A 2 kg battery slides down into a drone between two arm forks, and a latch on each side must keep it from rising. The hand that lifts it should release both by squeezing. This is the left one, 300 a year, for outdoor use.

Measure back from the battery's front face and up from the lower of two M2 screws; both screws are 2 mm back and 24 mm apart in height, in a flat side. The fork's flank runs at 30° to that side and stands 5.8 mm off it at 71 mm back, closing in further behind. A pocket, 5.4 deep, is open in the flank from 79 mm back forward, and from 1.5 below the datum to 9.5 above. In a hard landing's rebound each latch holds 29 N. Going in, it should snap home by itself.

One strip of 0.6 mm spring steel can be hinge, spring, grip and catch at once. It is laser-cut from 301, formed and blackened.

Two ears under the screws hold its front end. From there it leans out toward the flank. In place it leans about 5 mm over 64, but formed so, it would only touch the flank and could rattle. So it is bent 1.5° further out at the root, which puts the shoulder 1.7 mm further out when free and keeps it pressed on the flank. The model shows this free shape, about 7 mm over 64, as the strip is to be formed. Near the front a bent hump gives the fingers a grip. Pressing there swings the far end in by nearly 4 mm. Even at 35 N the root sees 35 x 21 / 1.44 = 510 MPa, inside what hard 301 springs back from.

The far end narrows to a barb that reaches 4.5 mm past the strip's shoulder. Its upper edge is square and lies 1 mm under the pocket's edge, so it drops in freely and then blocks. Its lower edge is a ramp that pushes the strip aside on the way down. The holding load acts along the strip's 24 mm height, where 29 N x 69 mm gives only 35 MPa.

The model, in CadQuery:

```python
"""Pack left latch."""

import math
import cadquery as cq

CLEAR = {2: 2.2, 2.5: 2.9, 3: 3.4, 4: 4.5}  # ISO 273
ARMS = 6
STEP = 360 / ARMS
FORK_W = 48
FORK_BOSS = 7.5
PACK_D = 77
PACK_W = 82
PACK_BACK = 123
PACK_Z = -15
FACE_T = 4
BAND_Z = 10
BAND_H = 24
LEAF_T = 0.6
LEAF_R = 2.4
LEAF_ROOT = 32
LEAF_EAR = (5, 2.5)
LEAF_FREE = 1.5  # it is bent this many degrees further than it sits, and so stays pressed on the fork's cheek
GRIP, GRIP_X = (7, 2.2), 11
LEAF_SHOULDER = -32.5
BARB_TIP = -37
BARB_PLAY = 1
BARB_LAND = 1.5
BARB_RAMP = 9.5
LEAF_SCREWS = [((PACK_D - FACE_T) / 2, BAND_Z + side * BAND_H / 2) for side in (-1, 1)]
CHEEK_GAP = ((PACK_BACK + PACK_D / 2 + LEAF_SHOULDER) * math.sin(math.radians(STEP / 2)) - FORK_W / 2) / math.cos(math.radians(STEP / 2)) - PACK_W / 2
LEAF_SLOPE = math.tan(math.atan((CHEEK_GAP - LEAF_T) / (LEAF_ROOT - LEAF_SHOULDER)) + math.radians(LEAF_FREE))  # when free
LEAF_COURSE = [(x, LEAF_T / 2 + LEAF_SLOPE * max(0, LEAF_ROOT - x) + lift)  # the corners of the strip's middle, seen from above
               for x, lift in ((PACK_D / 2, 0), (LEAF_ROOT, 0), (GRIP_X + GRIP[0] / 2, 0), (GRIP_X, GRIP[1]), (GRIP_X - GRIP[0] / 2, 0), (BARB_TIP, 0))]
LEAF_LOW, LEAF_TOP, BARB_TOP, EAR_X = BAND_Z - BAND_H / 2, BAND_Z + BAND_H / 2, -FORK_BOSS - BARB_PLAY - PACK_Z, PACK_D / 2 - LEAF_EAR[0]
LEAF_OUTLINE = [(PACK_D / 2, LEAF_LOW - LEAF_EAR[1]), (PACK_D / 2, LEAF_TOP + LEAF_EAR[1]), (EAR_X, LEAF_TOP + LEAF_EAR[1]), (EAR_X, LEAF_TOP), (LEAF_SHOULDER, LEAF_TOP),
                (LEAF_SHOULDER, BARB_TOP), (BARB_TIP, BARB_TOP), (BARB_TIP, BARB_TOP - BARB_LAND), (BARB_TIP + BARB_RAMP, LEAF_LOW), (EAR_X, LEAF_LOW), (EAR_X, LEAF_LOW - LEAF_EAR[1])]


def leaf_outline(points):
    return (
        cq.Workplane("XY")
        .polyline(points)
        .close()
        .extrude(BAND_H)
        .edges("|Z")
        .fillet(0.5)
        .pushPoints(LEAF_SCREWS)
        .circle(CLEAR[2] / 2)
        .cutThruAll()
    )


def leaf_side(course):
    """The strip's left side along the course: its start, the two ends of each bend, and its end."""
    points = [cq.Vector(x, y, 0) for x, y in course]
    ways = [(b - a).normalized() for a, b in zip(points, points[1:])]
    lefts = [cq.Vector(-way.y, way.x, 0) * (LEAF_T / 2) for way in ways]
    side = [points[0] + lefts[0]]
    for i, corner in enumerate(points[1:-1]):
        reach = (LEAF_R + LEAF_T / 2) * math.tan(ways[i].getAngle(ways[i + 1]) / 2)
        side.append(corner - ways[i] * reach + lefts[i])
        side.append(corner + ways[i + 1] * reach + lefts[i + 1])
    side.append(points[-1] + lefts[-1])
    return [(p.x, p.y) for p in side]


def make_pack_right_latch():
    """It lies on the battery's flat side, z = 0, with y up. The front face is at x = 38.5 and the lower screw at y = -2; the left latch is its mirror image, with the front face at x = -38.5."""
    there, back = leaf_side(LEAF_COURSE), leaf_side(LEAF_COURSE[::-1])
    strip = cq.Workplane("XZ").moveTo(*there[0])
    for start, end in zip(there[1:-1:2], there[2:-1:2]):
        strip = strip.lineTo(*start).tangentArcPoint(end, relative=False)
    strip = strip.lineTo(*there[-1]).lineTo(*back[0])
    for start, end in zip(back[1:-1:2], back[2:-1:2]):
        strip = strip.lineTo(*start).tangentArcPoint(end, relative=False)
    strip = strip.lineTo(*back[-1]).close().extrude(2 * BAND_H, both=True)
    return strip.intersect(leaf_outline(LEAF_OUTLINE))


result = make_pack_right_latch().mirror("YZ")
```
